- Opens a folded solar panel by 180° in weightlessness. Two springs work on each of four hinge lines, so eight a year.
- Datum: the hinge axis. The spring sits on a pin of 12 mm diameter, with 103 mm free between two shoulders.
- Shut, the two panels lie parallel with their facing sides 10 mm either side of the axis. Their edges start 12 mm from it.
- The spring pushes on those facing sides.
- It must still give at least 1 N m when fully open.
- One opening in orbit, a few on the ground; vacuum, no lubrication.

The push must not fade over half a turn, so I want a soft spring with many turns. Wire of 3 mm on a mean diameter of 17 mm, with 30.5 turns, gives 190,000 × 81 / (64 × 17 × 30.5) = 464 N mm per radian. Wound up by 320° when shut, it pushes with 2.6 N m, and 1.1 N m remain when open.

The coil's inside is 14 mm, 1 mm clear of the pin all round. Its outside radius is 10 mm, so it stays clear of the panels' edges at 12. A pitch of 3.2 mm keeps the turns from rubbing, and the coil is about 101 mm long, inside the 103 allowed.

Both legs leave as tangents and reach 50 mm from the axis, flat against the panels. Stainless spring wire needs no plating in vacuum, and a wire bender coils it with both legs in one run. The program draws the spring shut and already wound up; coiled to that shape, it would not push at all. The bender must make the free shape: 29.6 turns on a mean diameter of 17.5 mm at a pitch of 3.3 mm, with one leg turned back from the drawn place by 320° in the opening direction.

The part in CadQuery (millimetres):

```python
"""Hinge spring, drawn shut and wound up by 320 degrees, not in its free shape. The hinge axis is z; the panels lie toward -x."""

import cadquery as cq

SPRING_WIRE = 3
SPRING_R = 8.5
SPRING_TURNS = 30.5
SPRING_PITCH = 3.2
SPRING_LEG = 50
X = cq.Vector(1, 0, 0)

helix = cq.Wire.makeHelix(SPRING_PITCH, SPRING_TURNS * SPRING_PITCH, SPRING_R)
coil = helix.rotate(cq.Vector(0, 0, 0), cq.Vector(0, 0, 1), -90).Edges()[0]
start, end = coil.startPoint(), coil.endPoint()

path = cq.Wire.assembleEdges(
    [
        cq.Edge.makeLine(start - X * SPRING_LEG, start - X * SPRING_R),
        cq.Edge.makeSpline([start - X * SPRING_R, start], tangents=[X, coil.tangentAt(0)]),
        coil,
        cq.Edge.makeSpline([end, end - X * SPRING_R], tangents=[coil.tangentAt(1), X * -1]),
        cq.Edge.makeLine(end - X * SPRING_R, end - X * SPRING_LEG),
    ]
)

result = (
    cq.Workplane("YZ", origin=(start - X * SPRING_LEG).toTuple())
    .circle(SPRING_WIRE / 2)
    .sweep(cq.Workplane(obj=path), transition="transformed")
)
```
